- Seals the key windows of a tubular keypad from inside and passes each press on to a switch.
- Datum: tube axis, x toward the keys, z along the tube. Bore Ø61.
- Windows: nine of 8.6 × 8.6 at y = −11, 0, 11 and z = 66, 79, 92; two of 13.6 × 15.6 at y = ±7.6, z = 49; a lamp slot 8.6 × 3.6 at z = 31.
- Hard caps 2 mm thick, 8 × 8 and 13 × 15, sit on it. Their tops lie at x = 34.5, but at x = 32 for the arc key (y = −11, z = 66).
- Switch tops at x = 26.1. They need 2.6 N, the arc key's 6 N.
- A light guide 8 × 3 passes through.
- Gloves, oil, grinding dust; IP54.
- 300 a year.

One sheet behind all windows seals better than twelve small seals. NBR stands oil, and the shape is simple enough for a two-part press mould.

- **Web:** 1 mm thick and curved to the bore. It is bonded only round its rim, in a band at least 3.2 mm wide outside the windows, so the rubber between the keys stays free to move inward.
- **Pads:** they fill the windows with 0.4 to 0.5 mm of play on each side, as they taper for the mould, and end at x = 32.5, under the caps. The arc key's pad ends at x = 30, so a hand laid flat on the keys meets its neighbours first.
- **Plungers:** Ø3 at the tip, one under each key, stopping 0.1 mm above the switch. No key is pressed at rest, and little travel is lost.
- **Lamp:** an 8 × 3 slot, into which the light guide is bonded.

CAD program (CadQuery, mm):

```python
"""Key mat. Bonded round its rim into the bore, it seals all windows. Each key has a pad for its cap and a plunger over its switch.
Drawn in the frame of the switch board: z = 0 is the board's back, at the brief's x = 22, and z points toward the keys; x is the brief's y, and y its z."""

import math
import cadquery as cq

BOARD_T = 1.6
MOULD_DRAFT = 0.1  # each side of a pad leans in by twice this, from z = 0 to its top
KEYPAD_BORE = 61
KEYPAD_LENGTH = 102
KEY_BOARD_X = 22
KEY_TOP = 34.5
ARC_KEY_TOP = 32
KEY_CAP_T = 2
KEY_CORNER = 2
MAT_T, MAT_WIDTH, MAT_Z, SWITCH_HEIGHT = 1, 37, (26, 99.5), 2.5
SMALL_KEY, WIDE_KEY = (8, 8), (13, 15)  # across, along
SMALL_KEYS = [(y, z) for z in (66, 79, 92) for y in (-11, 0, 11)]
WIDE_KEYS = [(-7.6, 49), (7.6, 49)]
ARC_KEY = SMALL_KEYS[0]
LAMP, LAMP_Z = (8, 3), 31
PLUNGER_Z = BOARD_T + SWITCH_HEIGHT + 0.1


def keypad_bore(inset=0):
    """The keypad's bore, as the board's frame sees it."""
    return (
        cq.Workplane("XZ", origin=(0, -KEYPAD_LENGTH / 2, -KEY_BOARD_X))
        .circle(KEYPAD_BORE / 2 - inset)
        .extrude(-2 * KEYPAD_LENGTH)
    )


def pad_outline(wide, long, draft):
    return (
        cq.Sketch()
        .rect(wide - 2 * draft, long - 2 * draft)
        .vertices()
        .fillet(KEY_CORNER - draft)
    )


keys = [(at, SMALL_KEY) for at in SMALL_KEYS] + [(at, WIDE_KEY) for at in WIDE_KEYS]
mat = (
    cq.Workplane("XY", origin=(0, sum(MAT_Z) / 2, 0))
    .box(MAT_WIDTH, MAT_Z[1] - MAT_Z[0], KEYPAD_BORE / 2, centered=(True, True, False))
    .intersect(keypad_bore())
)
for at, (wide, long) in keys:
    top = (ARC_KEY_TOP if at == ARC_KEY else KEY_TOP) - KEY_CAP_T - KEY_BOARD_X
    pad = (
        cq.Workplane("XY", origin=(at[0], at[1], 0))
        .placeSketch(
            pad_outline(wide, long, 0),
            pad_outline(wide, long, 2 * MOULD_DRAFT).moved(cq.Location((0, 0, top))),
        )
        .loft(ruled=True)
    )
    mat = mat.union(pad)
mat = mat.cut(keypad_bore(MAT_T))
for (y, z), _ in keys:
    height = math.sqrt(KEYPAD_BORE ** 2 / 4 - y * y) - KEY_BOARD_X - PLUNGER_Z
    plunger = cq.Solid.makeCone(1.5, 1.7, height, pnt=cq.Vector(y, z, PLUNGER_Z))
    mat = mat.union(cq.Workplane(obj=plunger))
lamp = cq.Workplane("XY", origin=(0, LAMP_Z, 0)).slot2D(*LAMP).extrude(KEYPAD_BORE / 2)

result = mat.cut(lamp)
```
